- Ends the downward stroke of a vertical moving rail at any chosen height, and locks the rail for transport.
- Rail: 24 mm wide, 8.5 mm thick, ball grooves in both sides, a row of 4 mm holes along its centre line.
- Datum: rail centre line and front face. Left and right are as seen from behind the rail.
- Landing place: a fixed plate's top, from 7 to 24 mm in front of that face. A rubber pad, 12 x 18 x 6 mm, must fit between, fixed to this part.
- A cylinder runs parallel, up to 20 mm in diameter, its axis 24.5 mm behind the front face and 22 mm to the left.
- A chain hangs 22 mm to the right; a cover stands 24 mm in front.
- Set by one person with one key, from behind the rail.
- Each stroke may land with up to 560 N.

It must grip the rail anywhere without touching the ball grooves. So it clamps across the rail's thickness: a closed frame of milled aluminium 6061-T6, 14 mm high, with one M4 screw that pushes on the rail's back.

The window leaves 2.2 mm at each side of the rail. The screw sits 7 mm off the centre line, so its tip cannot fall into the row of holes.

At 2.3 N m the screw pushes with about 2.3 / (0.2 x 0.004) = 2.9 kN. Two faces at a friction of 0.15 then hold about 860 N, above the 560 N landing; this is to be tested. It is true only of a landing in line with the screw. A pad on the rail's centre line lands 7 mm beside the screw and twists the frame with 560 x 0.007 = 3.9 N m, while the front face, at a mean radius of about 5 mm, resists with only 0.15 x 2900 x 0.005 = 2.2 N m. So the pad sits 7 mm to the right of the centre line, in line with the screw; the frame and the plate below both reach past it there. The bridge behind the rail is 8.9 mm thick. Taken as a simple beam, it sees about 117 MPa at the screw hole, under half of the alloy's yield.

In front of the rail, a solid part 20.5 mm deep carries the rubber pad on its underside. A recess 19 mm wide and 0.5 mm deep, open to the front, gives the pad its place. The pad is bonded in with cyanoacrylate, 1 mm behind the front edge, and stands out 5.5 mm. Its play of 0.5 mm to each side can twist the frame with no more than 560 x 0.0005 = 0.3 N m. One corner is cut off at a slant to pass the cylinder's end cap by 1.9 mm.

CAD program (FreeCAD, mm):

```python
"""Stopper.

x runs toward the rail's back, y to the right as seen from behind, z up. The sizes below count from the whole machine's datum.
The finished part's origin is its own lower front left corner: the rail's front face is at x = 20.5, its centre line at y = 19.
"""

import FreeCAD as App
import Part
from FreeCAD import Vector

X, Z = Vector(1, 0, 0), Vector(0, 0, 1)


class Block:
    """The room that a piece or a feature takes, from the machine's datum."""

    def __init__(self, x0, x1, y0, y1, z0, z1):
        self.x0, self.x1 = x0, x1
        self.y0, self.y1 = y0, y1
        self.z0, self.z1 = z0, z1

    @property
    def corner(self):
        return Vector(self.x0, self.y0, self.z0)


STROKE = 200
MAST = Block(18.5, 35.5, -86, -44.5, 137, 232)  # guide plate
RAIL = Block(42.5, 51, -76, -52, 102, 452)
RAIL_Y = (RAIL.y0 + RAIL.y1) / 2
BUMPER_WIDE, BUMPER_LONG, BUMPER_HIGH = 12, 18, 6  # rubber pad
STOPPER_Z = MAST.z1 + STROKE + BUMPER_HIGH + 0.5
STOPPER = Block(22, 60, -83, -45, STOPPER_Z, STOPPER_Z + 14)  # parked above the stroke
STOPPER_RELIEF = (55, -74)  # where the slanted corner that passes the cylinder meets the left side (x) and the back (y)
STOPPER_THREAD = 4
STOPPER_FIX = Vector(STOPPER.x1, RAIL_Y + 7, (STOPPER.z0 + STOPPER.z1) / 2)
BUMPER_Y = STOPPER_FIX.y  # in line with the screw, so a landing doesn't twist the frame
BUMPER_SEAT = Block(STOPPER.x0 - 5, STOPPER.x0 + 1 + BUMPER_WIDE + 0.5, BUMPER_Y - BUMPER_LONG / 2 - 0.5,
    BUMPER_Y + BUMPER_LONG / 2 + 0.5, STOPPER.z0, STOPPER.z0 + 0.5)  # open to the front


def rectangle(u0, u1, v0, v1):
    return [(u0, v0), (u1, v0), (u1, v1), (u0, v1)]


def prism(start, end, corners, radius):
    """Extrudes an outline from start to end along z and rounds its upright edges."""
    points = [Vector(x, y, start) for x, y in corners]
    face = Part.Face(Part.makePolygon(points + points[:1]))
    solid = face.extrude(Z * (end - start))
    upright = [e for e in solid.Edges if e.BoundBox.XLength < 0.01 and e.BoundBox.YLength < 0.01]
    return solid.makeFillet(radius, upright)


relief_x, relief_y = STOPPER_RELIEF
stopper = prism(STOPPER.z0, STOPPER.z1, [(STOPPER.x0, STOPPER.y0), (relief_x, STOPPER.y0), (STOPPER.x1, relief_y),
    (STOPPER.x1, STOPPER.y1), (STOPPER.x0, STOPPER.y1)], 2)
stopper = stopper.cut(prism(STOPPER.z0, STOPPER.z1, rectangle(RAIL.x0, RAIL.x1 + 0.1, RAIL.y0 - 2.2, RAIL.y1 + 2.2), 2.1))
stopper = stopper.cut(prism(BUMPER_SEAT.z0, BUMPER_SEAT.z1,
    rectangle(BUMPER_SEAT.x0, BUMPER_SEAT.x1, BUMPER_SEAT.y0, BUMPER_SEAT.y1), 1.5))  # the pad is bonded in here
stopper = stopper.cut(Part.makeCylinder(STOPPER_THREAD / 2, STOPPER.x1 - RAIL.x1, STOPPER_FIX, X * -1))

result = stopper.removeSplitter().translated(STOPPER.corner * -1)
Part.show(result)
```
